To check the backlash of a rotary table, a fitter passes a dial gauge through a hole in the top of its housing. Between checks this cover keeps coolant out of the gear oil.

All positions are from the hole's centre, on the flat, machined top.

- Hole: 10 mm, straight down into the oil chamber.
- Housing threads: M5, 11 deep, at 11 to the left and right of the hole.
- Room: 30 to the left, where a threaded hole begins, and 29 to the right, where a groove begins; 59 to the front.
- Lifting: an M16 thread, 40 to the left and 29 to the rear, takes an eye bolt (DIN 580) when the table is lifted. The bolt's collar, 35 wide, must seat flat on the housing.
- Coolant and chips fall on it all day. Nothing should stand up from it to hold them.
- The oil below is splashed, not under pressure.
- It comes off with one hand tool and must seal again each time.
- Quantity: 50 a year.

The cover must seal a 10 mm hole again and again, so it carries an O-ring in place of a flat gasket that would tear. An 11 × 2 ring sits in a round recess, 15 wide and 1.6 deep, in the underside. The ring is squeezed by 0.4, a fifth of its cord, and the cover then rests metal to metal on the housing.

It is milled from S235 plate: a block with three simple holes, made from two sides, which suits 50 a year.

At 8 thick, it keeps 6.4 mm above the recess and has depth for countersunk M5 heads. These lie flush, so nothing stands up to hold chips. An M5 × 16 screw then reaches 8 into the 11 mm thread.

The screws stand so near the hole that only 0.75 mm is left between their holes and the recess. That rib carries no load, as the ring's outward push is slight. The outline is 40 × 30, which clears the threaded hole on the left and the groove, and leaves 3.4 beside the countersinks.

The eye bolt sets this size. Its collar begins 22.5 to the left of the hole and the cover reaches 20, which clears both the collar, by 2.5, and the eye as it turns. An outline of 52 × 62 would still clear the threaded hole and the groove, but it would reach 26, with its left rear corner 3.5 in the collar's way. The bolt then couldn't seat, and could bend or break under the table's weight.

The part in CadQuery (millimetres):

```python
"""Inspection cover."""

import cadquery as cq

CLEARANCE = {3: 3.4, 4: 4.5, 5: 5.5, 6: 6.6, 8: 9, 10: 11, 12: 13.5, 16: 17.5}
GLAND_DEPTH = 0.8
INSPECTION_SIZE = (40, 30, 8)  # clears the eye bolt's collar, 22.5 to the left
INSPECTION_SCREW_X = 11
INSPECTION_RECESS = 15

INSPECTION_SCREWS = [(x, 0) for x in (-INSPECTION_SCREW_X, INSPECTION_SCREW_X)]

cover = (
    cq.Workplane("XY")
    .box(*INSPECTION_SIZE, centered=(True, True, False))
    .edges("|Z")
    .chamfer(1.5)
    .faces(">Z")
    .workplane(origin=(0, 0, 0))
    .pushPoints(INSPECTION_SCREWS)
    .cskHole(CLEARANCE[5], 2 * 1.12 * 5, 90)
    .faces("<Z")
    .workplane(origin=(0, 0, 0))
    .hole(INSPECTION_RECESS, 2 * GLAND_DEPTH)  # O-ring 11 x 2
)

result = cover
```
